Two battery packs hang under a rover's aluminium body, one on each side. This is the long middle part of a pack's case; a separate cap closes each end.

- Body: a flat underside, open to the case. A foam gasket, 2 mm thick when squeezed, lies between.
- Pack: 47.5 wide, 231 long, 38 high, 0.8 kg. Foam pads, 10 mm thick when squeezed, lie above and below it.
- Caps: each plugs 6 mm into an end, is bonded there and stops the pack. The screws to the body are in the caps.
- Room across: from 20 to 84 mm from the rover's middle, with the pack's middle at 54.5.
- Room down: 70 mm below the body.
- Stones and wet grass strike it from below; water must stay out.
- Ten a year.

At ten a year a moulding tool makes no sense. Nylon powder printing gives a tight, tough trough in one piece, which is then painted.

The section follows the pack. Inside it is 49 mm wide, 0.75 mm clear on each side. Its depth comes from the stack: 38 mm of pack and two 10 mm pads make 58 mm, less 2 mm for the gasket, so 56 mm. The length is the pack's 231 mm plus two 6 mm plugs, and 1 mm of play: 244 mm.

Walls and floor are 2 mm. The lower edges have an 8 mm radius, so that stones glance off. The top stays open, because the body closes it. There the walls carry a rim, 58 mm wide and 4 mm high. It gives the gasket a land of 4.5 mm on each side and stiffens the long edges between the caps, where no screw pulls them up.

The model, in FreeCAD:

```python
"""Battery sleeve.

Origin: the pack's middle across (x) and the sleeve's middle along (y); z points up, and the body's underside is at z = 30.
"""

import math
import FreeCAD as App
import Part
from FreeCAD import Vector

GASKET_GAP = 2
CASE_W = 53
CASE_H = 60
CASE_R = 8
CASE_FROM = 75
CASE_TO = 361
CASE_WALL = 2
CAP_L = 21
CASE_RIM = (58, 4)


def span(x, y, z):
    """A box between these limits."""
    return Part.makeBox(x[1] - x[0], y[1] - y[0], z[1] - z[0], Vector(x[0], y[0], z[0]))


CASE_TOP, CASE_L = CASE_H / 2 - GASKET_GAP, CASE_TO - CASE_FROM


def case_outline(inset, y):
    """The trough's section, less a wall at its sides and floor."""
    w = CASE_W / 2 - inset
    floor = CASE_TOP - (CASE_H - GASKET_GAP - inset)
    r = CASE_R - inset
    k = r * (1 - math.sqrt(0.5))

    top_left = Vector(-w, y, CASE_TOP)
    left = Vector(-w, y, floor + r)
    floor_left = Vector(-w + r, y, floor)
    floor_right = Vector(w - r, y, floor)
    right = Vector(w, y, floor + r)
    top_right = Vector(w, y, CASE_TOP)
    edges = [
        Part.LineSegment(top_left, left).toShape(),
        Part.Arc(left, Vector(-w + k, y, floor + k), floor_left).toShape(),
        Part.LineSegment(floor_left, floor_right).toShape(),
        Part.Arc(floor_right, Vector(w - k, y, floor + k), right).toShape(),
        Part.LineSegment(right, top_right).toShape(),
        Part.LineSegment(top_right, top_left).toShape(),
    ]
    return Part.Face(Part.Wire(edges))


def case_rim(y):
    return span((-CASE_RIM[0] / 2, CASE_RIM[0] / 2), y, (CASE_TOP - CASE_RIM[1], CASE_TOP))


def make_battery_sleeve():
    half = CASE_L / 2 - CAP_L
    along = Vector(0, 2 * half, 0)
    part = case_outline(0, -half).extrude(along)
    part = part.fuse(case_rim((-half, half))).removeSplitter()
    part = part.cut(case_outline(CASE_WALL, -half).extrude(along))
    return part.removeSplitter()


result = make_battery_sleeve()
Part.show(result)
```
